The pin stands out from one side of a drive crank and pushes a rod, which lifts a robot's load.

- The crank is 24 mm thick and has a plain 20 mm bore for the pin. Datum: the crank's outer face.
- The rod is 20 mm wide, with a lined bush of 20 mm bore. It needs 0.5 mm of play on each side.
- The rod must run at least 6 mm off the crank, since a washer on the crank's shaft stands 3 mm proud beside it.
- A washer 40 mm across, with an M8 screw, will retain the rod.
- Load: 8.5 kN across the middle of the rod, which swings about 110 degrees round the pin.
- No regreasing. 1,500 a year.

Only one end is held, so bending decides. The rod's middle is 17 mm from the crank: 8.5 kN × 17 mm = 145 N·m, or 184 MPa in the 20 mm section at the crank's face. Quenched and tempered 42CrMo4 takes that with a wide margin. A 16 mm pin would see twice as much.

- The seat is 20.05 mm across and 23 mm long, a press fit that ends 1 mm inside the crank.
- A collar, 28 mm across and 6.5 mm high, stops the pin at the right depth and holds the rod off the crank.
- The running length is 19.96 mm across, induction-hardened and ground for the lined bush, which sees 21 MPa.
- It ends 21 mm past the collar. The washer therefore seats on the pin and leaves the rod its play.
- An M8 thread, 18 mm deep, takes the washer's screw.

I turn it from bar, as seat, collar and journal must be concentric.

The part in CadQuery (millimetres):

```python
"""Crank pin."""

import cadquery as cq

CRANK_T = 20
LINK_PLAY = 0.5
WEB_T = 24
CRANK_PIN_D = 20
CRANK_PIN_COLLAR = (28, 6.5)
PITCH = {3: 0.5, 4: 0.7, 5: 0.8, 6: 1, 8: 1.25, 10: 1.5}
LEAD = 0.5  # lead-in chamfer of seats and shaft ends


def drilled_depth(d, deep):
    return deep + 3 * PITCH[d]


def tapped(body, d, deep):
    core = round(d - PITCH[d] + 0.01, 1)
    return body.faces(">Z").workplane().cboreHole(core, d, deep, drilled_depth(d, deep))


def crank_pin():
    """Its collar bears on z = 0."""
    seat, run, collar = CRANK_PIN_D / 2 + 0.025, CRANK_PIN_D / 2 - 0.02, CRANK_PIN_COLLAR[0] / 2
    return (
        cq.Workplane("XY", origin=(0, 0, 1 - WEB_T))
        .circle(seat)
        .extrude(WEB_T - 1)
        .faces(">Z")
        .workplane()
        .circle(collar)
        .extrude(CRANK_PIN_COLLAR[1])
        .faces(">Z")
        .workplane()
        .circle(run)
        .extrude(CRANK_T + 2 * LINK_PLAY)
        .faces("<Z or >Z")
        .edges()
        .chamfer(LEAD)
    )


result = tapped(crank_pin(), 8, 18)
```
